Needed 400 times a year, this plate roofs the electronics bay of a camera quadcopter and carries the battery and the action camera. With the craft's centre as datum and the nose toward -y, it rests on six 5 mm standoffs with M3 threads at (±17, -59), (±18, -5.5) and (±13.3, 81). The camera's mount uses the front pair and two more M3 screws at (±13.6, -42.7), with 7 mm washers underneath. A 180 g battery lies on the rear half under a strap, 15 mm wide and 1.2 mm thick, which passes below the plate and must slide so that its centre can stand anywhere from y = 20 to y = 65. In a hard landing the battery presses down with 35 N, perhaps on one side only; a bump pushes the camera forward with 31 N, 48 mm above the plate. It sits high on the craft, so mass counts.

Stiffness for little weight leads to 2 mm aluminium 7075-T6, milled flat with every opening cut right through.

Two slots, 3 mm wide and 64.5 mm long, let the strap's centre travel 49.5 mm. Between them are a 17 mm round hole and triangular windows, ten in all over the plate, which leave diagonal webs.

The weakest section under the battery is at the round hole, where 21 mm of width remains. Over the 86.5 mm between standoffs, 35 N gives 757 N mm and 54 MPa, or about 110 MPa if one side takes it all; the alloy stands 500.

The camera's bump turns into about 90 N at its rear screws, 16.3 mm behind the front ones. That gives about 60 MPa in the front half. These two screws need no holes of their own, since they pass through the corners of the side windows, where the washers bridge the opening.

The model, in CadQuery:

```python
"""Top plate."""

import cadquery as cq

TOP_T = 2
M3_CLEAR = 3.2
FRONT_POST, MID_POST, REAR_POST = (17, -59), (18, -5.5), (13.3, 81)
NOSE_Y = -63.5
TAIL_Y = 85.5
BODY_HALF = 21.5
CORNER_R = 4.5
TOP_SIDE = [(BODY_HALF, NOSE_Y, CORNER_R), (BODY_HALF, -2, 10), (20.5, 3.5, 10), (22, 9, 10), (22, 75, 4), (17.5, 78, 3), (17.5, TAIL_Y, CORNER_R)]
CROSS_Y, RING_Y, RING_D, WINDOW_R = -33.5, 39, 17, 1.1
CROSS_END = [(0, 3.8), (11.8, 17.3), (-11.8, 17.3)]  # windows about CROSS_Y
CROSS_SIDE = [(3.3, 0), (15.3, -13.6), (15.3, 13.6)]
RING_END = [(0, 16), (7.8, 38), (-7.8, 38)]  # windows about RING_Y
RING_SIDE = [(3.5, 13), (10, 8.3), (10, 31.5)]
SLOT_X, SLOT_W, SLOT_FROM, SLOT_TO = 17.8, 3, 9.5, 74


def both(x, y):
    """A place and its mirror image on the craft's other side."""
    return [(x, y), (-x, y)]


def four(x, y):
    return both(x, y) + both(x, -y)


def mirrored(side):
    return side + [(-x, y, r) for x, y, r in reversed(side)]


POSTS = both(*FRONT_POST) + both(*MID_POST) + both(*REAR_POST)

outline = mirrored(TOP_SIDE)
plate = cq.Workplane("XY").polyline([c[:2] for c in outline]).close().extrude(TOP_T)
for x, y, r in outline:
    plate = plate.edges(cq.selectors.NearestToPointSelector((x, y, TOP_T / 2))).fillet(r)

windows = [[(x, CROSS_Y + s * y) for x, y in CROSS_END] for s in (1, -1)]
windows += [[(s * x, CROSS_Y + y) for x, y in CROSS_SIDE] for s in (1, -1)]
windows += [[(x, RING_Y + s * y) for x, y in RING_END] for s in (1, -1)]
windows += [[(s * x, RING_Y + t * y) for x, y in RING_SIDE] for s, t in four(1, 1)]
for window in windows:
    plate = plate.cut(
        cq.Workplane("XY").polyline(window).close().extrude(TOP_T).edges("|Z").fillet(WINDOW_R)
    )

plate = (
    plate.pushPoints([(0, RING_Y)])
    .circle(RING_D / 2)
    .cutThruAll()
    .pushPoints(both(SLOT_X, (SLOT_FROM + SLOT_TO) / 2))
    .slot2D(SLOT_TO - SLOT_FROM, SLOT_W, 90)
    .cutThruAll()
    .pushPoints(POSTS)
    .circle(M3_CLEAR / 2)
    .cutThruAll()
)

result = plate
```
